An emergency stop button sits on the robot's sloping shoulder. We want a surround that sets it off from the dark panel and leaves the hand free to hit it.

Measure from the panel's face along the button's axis. The panel is 3 mm thick with a 22.3 mm hole, and about 100 mm of it is flat. The button's threaded neck is 22 mm and its nut grips from behind, with 15 mm of thread in all. Its 46 mm collar will sit on your part. The red head is 52 mm across, begins 18 mm above that collar's seat and travels 5 mm. Users also twist it to release.

A hard slap may reach 200 N. Indoors, 40 a year.

The button's own nut can clamp the ring, so it needs no screws. Its floor lies between collar and panel and is 1.5 mm thick; with the panel's 3 mm that leaves most of the thread for the nut. A 200 N slap spreads over the collar's 1,270 mm², only 0.16 MPa, which PA12 takes easily.

Round the floor stands a rim 68 mm across and 7 mm high. Its top is 5.5 mm above the button's seat. With the head pressed home 7.5 mm remains, so the rim can't block the stop. The rim's inner wall starts at 56 mm and opens upward, outside the 52 mm head, and leaves room for fingertips when twisting.

The outside tapers by 1 mm a side. I print it in nylon and paint it yellow before it is fitted. Grey would also set it off from the dark panel, but it is wrong round an emergency stop: ISO 13850 asks for a yellow background behind the red head. The bore is 22.3 mm, the same as the panel's hole.

The model, in CadQuery:

```python
"""Button ring."""

import cadquery as cq

BUTTON_HOLE = 22.3
RING_D = 68
RING_H = 7
RING_T = 1.5

r = RING_D / 2
# painted yellow, as the background of the red stop head
ring = (
    cq.Workplane("XZ")
    .polyline(
        [
            (BUTTON_HOLE / 2, 0),
            (r, 0),
            (r - 1, RING_H),
            (r - 4, RING_H),
            (r - 6, RING_T),
            (BUTTON_HOLE / 2, RING_T),
        ]
    )
    .close()
    .revolve(360, (0, 0, 0), (0, 1, 0))
)

result = ring
```
